The tip of a robot thumb has no motor: a link inside the thumb bends it as the thumb closes. Please design that link.

Datum: its root pin; x toward the tip pin, y toward the thumb's pad.

- Both pins are hardened, 2.5 mm, 23.69 mm apart, and the link turns on them. At the tip it runs in a 2.2 mm slot.
- A return spring pulls with up to 4.1 N on a 1.5 mm pin, which must be fixed in the link near x 17.7 on its back half.
- Three solid corners of the thumb's body come close: one at (13.4, +0.4) with the thumb straight, the others at (4.0, −2.3) and (14.7, −2.7) with it flexed.

15 N on the thumb's tip pushes the link lengthwise with 77 N. Greased once at assembly; 400 a year.

A straight strip between the pins would run into the corner at (13.4, +0.4). The link therefore bows 1.2 mm toward the thumb's back. At 2.8 mm wide it then passes the first two corners by about 0.2 mm and the third, at (14.7, −2.7), by 0.15 mm.

The bow puts the push off-centre: 77 N × 1.2 mm bends the strip at 35 MPa, plus 14 MPa of direct pressure. Phosphor bronze carries 49 MPa easily and runs on the hardened pins without bushes.

At 400 a year laser cutting suits a curved flat part, since the bow costs nothing extra. The sheet is 2 mm, for the 2.2 mm slot. The eyes are reamed to 2.53 mm, with a 2.15 mm radius round them.

The spring's pin sits on the curved centre line at (17.7, −0.9), in a 1.55 mm hole where it is bonded. A round boss of 1.65 mm radius makes up for part of the metal the hole takes; with less bow there, the stress stays at about 43 MPa.

CAD program (FreeCAD, mm):

```python
"""Thumb link."""

import math
import FreeCAD as App
import Part
from FreeCAD import Vector

PIN_D = 2.5
RUN = 0.03
LINK_T = 2
LINK_EYE_R = 2.15
THUMB_L = 28.5
THUMB_LINK_A, THUMB_LINK_B, THUMB_LINK_BOW, THUMB_LINK_W = (-3.9, 3.7), (3.2, -2.2), 1.2, 2.8
THUMB_HOOK = (17.7, -0.9)
THUMB_HOOK_PIN = (1.5, 6)
THUMB_HOOK_R = 1.65


def polar(radius, degrees):
    return radius * math.cos(math.radians(degrees)), radius * math.sin(math.radians(degrees))


def flat_link(holes, thickness, eye_r, width, bow):
    """A link along x, bowed towards -y (bow < 0), with an eye round each reamed hole, given as (x, diameter)."""
    length = holes[-1][0]
    fillet_r = 2.5
    bow_r = ((length / 2) ** 2 + bow ** 2) / (2 * abs(bow))
    centre = Vector(length / 2, bow + bow_r, 0)

    def neck(side):
        """The fillet from the first eye to the upper (1) or lower (-1) edge of the link, as three points."""
        edge_r = bow_r - side * width / 2
        reach = eye_r + fillet_r
        to_centre = edge_r - side * fillet_r
        way = math.degrees(math.atan2(centre.y, centre.x))
        spread = math.degrees(math.acos((bow_r ** 2 + reach ** 2 - to_centre ** 2) / (2 * bow_r * reach)))
        middle = Vector(*polar(reach, way - spread), 0)
        on_eye = middle * (eye_r / reach)
        on_edge = centre + (middle - centre) * (edge_r / to_centre)
        halfway = (on_eye - middle) + (on_edge - middle)
        return on_eye, middle + halfway * (fillet_r / halfway.Length), on_edge

    def across(points):
        """The same points at the other end of the link, in reverse order."""
        return [Vector(length - p.x, p.y, 0) for p in reversed(points)]

    upper, lower = neck(1), neck(-1)
    far_upper, far_lower = across(upper), across(lower)
    arcs = [
        upper,
        (upper[2], Vector(length / 2, bow + width / 2, 0), far_upper[0]),
        far_upper,
        (far_upper[2], Vector(length + eye_r, 0, 0), far_lower[2]),
        far_lower[::-1],
        (far_lower[0], Vector(length / 2, bow - width / 2, 0), lower[2]),
        lower[::-1],
        (lower[0], Vector(-eye_r, 0, 0), upper[0]),
    ]
    blank = Part.Face(Part.Wire([Part.Arc(*points).toShape() for points in arcs]))
    link = blank.extrude(Vector(0, 0, thickness))
    for x, d in holes:
        link = link.cut(Part.makeCylinder(d / 2, thickness + 2, Vector(x, 0, -1)))
    return link


def eyes(length):
    return [(x, PIN_D + RUN) for x in (0, length)]


THUMB_LINK = (THUMB_LINK_A, (THUMB_LINK_B[0], THUMB_L + THUMB_LINK_B[1]))
THUMB_HOOK_HOLE_D = THUMB_HOOK_PIN[0] + 0.05

link = flat_link(eyes(math.dist(*THUMB_LINK)), LINK_T, LINK_EYE_R, THUMB_LINK_W, -THUMB_LINK_BOW)
link = link.fuse(Part.makeCylinder(THUMB_HOOK_R, LINK_T, Vector(*THUMB_HOOK, 0))).removeSplitter()
link = link.cut(Part.makeCylinder(THUMB_HOOK_HOLE_D / 2, LINK_T + 2, Vector(*THUMB_HOOK, -1)))

result = link
Part.show(result)
```
